- The pressure wall of a small air cylinder, and the tie between its two end caps.
- Datum: front end, z rearward. The caps' inner faces lie at z = 9 and 53.45. The piston, 37.8 mm across and 19.05 mm long, travels 25.4 mm between them.
- Running bore: 38.1 mm. The piston's rubber cups are 38.7 mm across when free, and so are the O-rings on the caps. All must enter without being cut.
- Each cap has a groove, 3 mm wide with a 36.3 mm floor, beside the tube's end. Beyond it is a 38.13 mm shank, 6 mm long.
- The joints are permanent and must carry 1,965 N of pull.
- Air at up to 17 bar, possibly moist; splashes outside. The cylinder slides into a 50 mm pocket.
- Needed: 1,000 a year.

Moist air and sliding seals call for a smooth bore that won't rust. Drawn 304 tube, 1-9/16 in outside with a 1/32 in wall, comes with the 38.1 mm bore. It only needs sawing, facing and chamfering.

The length is 44.45 mm between the caps plus 9 mm over each, or 62.45 mm. Hoop stress at 17 bar is 1.7 × 19.05 / 0.79 = 41 MPa.

Each end has a lead-in 1.5 mm long that opens to 39.1 mm. This takes the 38.7 mm cups and O-rings without cutting them.

After fitting, both ends are rolled into the caps' grooves. The wall thins to 0.57 mm where it steps inward, so the pull gives a shear of 1,965 / (2π × 19.05 × 0.57) = 29 MPa. The joint's resistance to unrolling still needs a pull test. Rolling adds no screws and keeps the outside within the stock's 39.7 mm.

CAD program (CadQuery, mm):

```python
"""Tube. Origin: the front end. Both ends are rolled into the caps' grooves after fitting."""

import cadquery as cq

IN = 25.4
STROKE = 1 * IN
BORE = 1.5 * IN
TUBE_WALL = IN / 32
TUBE_D = BORE + 2 * TUBE_WALL
TUBE_LEAD, TUBE_LEAD_W = 1.5, 0.5  # 18 degrees; the mouth is 0.4 wider than the free cups and O-rings
TUBE_LAND = TUBE_WALL - TUBE_LEAD_W
JOINT_W = 3  # the cap's groove
JOINT_DEPTH, JOINT_WALL = 0.9, 0.57  # the wall thins as it is rolled in
SHANK_L = 6
SPIGOT_L = JOINT_W + SHANK_L
PISTON_L = 0.75 * IN
TUBE_L = 2 * SPIGOT_L + PISTON_L + STROKE


def half_section(points):
    """The (radius, z) outline of a round piece, to revolve about Z."""
    return cq.Workplane("XZ").polyline(points).close()


rolled = True

floor = BORE / 2 - JOINT_DEPTH
if rolled:
    outside = [(floor + TUBE_LAND, 0), (floor + JOINT_WALL, TUBE_LEAD), (floor + JOINT_WALL, JOINT_W - JOINT_WALL),
               (TUBE_D / 2 - JOINT_WALL / 2, JOINT_W - JOINT_WALL), (TUBE_D / 2, JOINT_W - JOINT_WALL / 2)]
    end = [(BORE / 2, JOINT_W), (floor, JOINT_W), (floor, 0), *outside]
else:
    end = [(BORE / 2, TUBE_LEAD), (BORE / 2 + TUBE_LEAD_W, 0), (TUBE_D / 2, 0)]

tube = half_section(end + [(r, TUBE_L - z) for r, z in reversed(end)]).revolve(360, (0, 0, 0), (0, 1, 0))

result = tube
```
